- Carries eight cameras in a robot's sealed head and leads their heat, 2 W each, into a metal stem below.
- Datum: head axis, top of the stem; 0° is ahead.
- Stem: tube end 89 mm outside, 76.2 mm inside, with six M3 threads on an 82.6 mm circle, every 60° from 30°.
- Cameras: 38 mm square, from 47 to 70 mm off the axis, each with two M3 threads at radii of 52 and 65 mm. Six stand on top, every 60° from 30°; two hang below, at 0° and 180°.
- Three M4 posts for the lid, at a radius of 33 mm: 0°, 120°, 240°.
- The cable bundle passes the middle, within a radius of 19 mm.
- Room: 174 mm across.
- 30 a year.

Heat decides the material here. Sixteen watts must cross from the cameras, centred about 58 mm out, to the stem's edge at 44.5 mm. In 3 mm of 5052 aluminium that costs about 1.7 K; stainless steel would cost over eight times as much.

So it is one flat disc, 148 mm across, laser-cut from 3.04 mm sheet. Flat faces matter on both sides, as cameras and stem press on it directly, with heat-conducting paste at the stem. The disc reaches just past the cameras' outer corners and stays 13 mm clear of the head's wall.

The 44 mm hole in the middle passes the cables with 3 mm to spare. All M3 holes are 3.4 mm and the posts' 4.5 mm, so that screws go in freely and the threads stay in the neighbours. Nothing needs a second operation after cutting but deburring.

CAD program (build123d, mm):

```python
"""Camera ring. The cameras are screwed to it, and it to the stem, on heat-conducting paste."""

import math
from build123d import *

EYES = range(30, 360, 60)
LOW_EYES = (0, 180)
RING_R = 74
POST_R = 33
POSTS = (0, 120, 240)
STEM_D = 89
STEM_BORE = 76.2
SHEET = 3.04
CUT = Mode.SUBTRACT
UP = (0, 0, 1)


def at(point, way=UP, across=None):
    """The place at a point whose z looks along way."""
    return Location(Plane(point, x_dir=across, z_dir=way))


def radial(angle, radius, z):
    """A place round the head's axis that looks outward; angle 0 is straight ahead."""
    way = Vector(-math.cos(math.radians(angle)), -math.sin(math.radians(angle)), 0)
    return at(way * radius + Vector(0, 0, z), way, Vector(UP).cross(way))


def ring_points(radius, angles):
    return [tuple(radial(angle, radius, 0).position)[:2] for angle in angles]


STEM_SCREWS = ring_points((STEM_D + STEM_BORE) / 4, EYES)
HEAD_CAMERA_SCREWS = (52, 65)  # from the head's axis

with BuildPart() as ring:
    with BuildSketch():
        Circle(RING_R)
        Circle(22, mode=CUT)
        with Locations(ring_points(POST_R, POSTS)):
            Circle(2.25, mode=CUT)
        with Locations([*STEM_SCREWS, *(p for r in HEAD_CAMERA_SCREWS for p in ring_points(r, (*EYES, *LOW_EYES)))]):
            Circle(1.7, mode=CUT)
    extrude(amount=SHEET)

result = ring.part
```
